- Cross wall in a driverless truck, between battery bay and electrical compartment; 50 a year, dry indoor use.
- Positions are (sideways from the centreline, height over the floor), in mm.
- Base at height 77; side frames at ±468; hood's underside at 1,281, held by two lugs 25 wide at ±180.
- Behind: half the weight of a 215 kg battery.
- In front: an equipment plate 800 × 400, from height 720, on M5 screws at −375, 0 and 375, heights 905 and 1,104. Its back needs air.
- Two 20 mm latch rods pass at (240, 850) and (−440, 870).
- M6 screws pass into a guide behind at −270, 70 and 280, height 260. Two M6 clip screws enter from the front at 356, heights 560 and 595.
- Cables cross at heights 1,130 to 1,215, within ±170 and beyond ±205. A 50 mm grommet for a 5 mm wall sits at (440, 760).

Almost everything here is a hole in the right place, so I cut the wall from one flat S235 sheet by laser and weld it in. The grommet asks for 5 mm. That also gives the M5 screws a full diameter of thread, so no nuts are needed behind.

The wall is 936 mm wide up to height 1,130. Above that only a middle part 410 mm wide goes on to 1,281, to carry the two hood lugs. The lowered shoulders let the outer cables over, and a 340 × 110 mm window lets the middle ones through.

Two windows, both 310 mm wide, open the equipment plate's back to the air. One is 320 mm high. The other is only 180 mm high and starts at height 900, because the latch rod at 850 needs metal round it.

The rod holes are 20.3 mm, so the rods slide in by hand. Three small ports and an 8 mm hole lie near one edge.

The grommet's hole leaves only 3 mm of metal to the side frame. A weld there would melt through into the hole and foul the grommet's lip, so I leave out the weld to that frame between heights 730 and 790. At both ends of the gap, 16 mm of metal lie between weld and hole, and 993 mm of the 1,053 mm edge remain for welding. The sheet's shape doesn't show the gap, so it goes on the welding drawing.

The part in CadQuery (millimetres):

```python
"""Front wall, drawn lying flat: x is sideways from the centreline, y is the height over the floor, and z runs from the front face to the back."""

import cadquery as cq

CLEAR = {3: 3.4, 4: 4.5, 5: 5.5, 6: 6.6, 8: 9, 10: 11}
GROMMET_HOLE = 50
BASE_LOW, BASE_T = 17, 60
BASE_TOP = BASE_LOW + BASE_T
BASE_HALF = 473
MAST_DEEP = 100
WALL_T = 5
INNER = BASE_HALF - WALL_T
BAY_REAR = -MAST_DEEP - WALL_T
FRONT_WALL_TOP, HORN_HALF = 1130, 205
POWER_WAY = (440, 760)  # no weld to the side frame beside it, from height 730 to 790
FRONT_WALL_WINDOWS = [(-195, 920, 310, 320), (195, 990, 310, 180), (0, 1175, 340, 110)]  # x and y of the middle, width, height
FRONT_WALL_PORTS = [(-447, 786, 26, 48), (-405, 767, 16, 22), (-407, 347, 14, 22)]  # x and y of the middle, width, height
FRONT_WALL_HOLE = (-447, 732, 8)  # x, y, diameter
HARNESS_CLIP = (30.6, 15, 2.2, 24, 31)
HARNESS_WALL_Y = 380
HARNESS_WALL_ZS = (560, 595)
HARNESS_WALL_SCREWS = [(HARNESS_WALL_Y - HARNESS_CLIP[3], z) for z in HARNESS_WALL_ZS]
BAIL_TOP = 850
GUIDE_Z = 260
GUIDE_YS = (-270, 70, 280)
LATCH_Y = 240
LATCH_Z = BAIL_TOP
LATCH_BAR = 30
LATCH_ROD_D = 20
LATCH_REST_Y = -440
PIN_PLAY = 0.3
COVER_T = 2
COVER = [(-687, 283), (-658, 312), (-658, 1070), (-450, 1283), (-320, 1283), (BAY_REAR - COVER_T, 1250)]  # the hood from the side: place along the truck, height
DEVICE_SCREWS = [(y, z) for y in (-375, 0, 375) for z in (905, 1104)]


def cut_windows(body, windows, radius):
    for x, y, length, width in windows:
        window = (
            cq.Workplane("XY")
            .box(length, width, WALL_T, centered=(True, True, False))
            .edges("|Z")
            .fillet(radius)
            .translate((x, y, 0))
        )
        body = body.cut(window)
    return body


LATCH_RODS = [(LATCH_Y, LATCH_Z), (LATCH_REST_Y, LATCH_Z + LATCH_BAR - LATCH_ROD_D / 2)]
COVER_TOP = COVER[3][1]

half = [(INNER, BASE_TOP), (INNER, FRONT_WALL_TOP), (HORN_HALF, FRONT_WALL_TOP), (HORN_HALF, COVER_TOP - COVER_T)]
wall = (
    cq.Workplane("XY")
    .polyline(half + [(-y, z) for y, z in reversed(half)])
    .close()
    .extrude(WALL_T)
)
# the inner corners at the foot of the horn
wall = (
    wall.edges("|Z")
    .edges(cq.selectors.BoxSelector(
        (-HORN_HALF - 1, FRONT_WALL_TOP - 1, -1),
        (HORN_HALF + 1, FRONT_WALL_TOP + 1, WALL_T + 1),
    ))
    .fillet(20)
)

wall = cut_windows(wall, FRONT_WALL_WINDOWS, 20)
wall = cut_windows(wall, FRONT_WALL_PORTS, 5)

holes = (
    cq.Workplane("XY")
    .pushPoints([FRONT_WALL_HOLE[:2]]).circle(FRONT_WALL_HOLE[2] / 2)
    .pushPoints([POWER_WAY]).circle(GROMMET_HOLE / 2)
    .pushPoints(LATCH_RODS).circle((LATCH_ROD_D + PIN_PLAY) / 2)
    .pushPoints([(y, GUIDE_Z) for y in GUIDE_YS]).circle(CLEAR[6] / 2)
    .pushPoints(DEVICE_SCREWS).circle(5 / 2)
    .pushPoints(HARNESS_WALL_SCREWS).circle(6 / 2)
    .extrude(WALL_T)
)

result = wall.cut(holes)
```
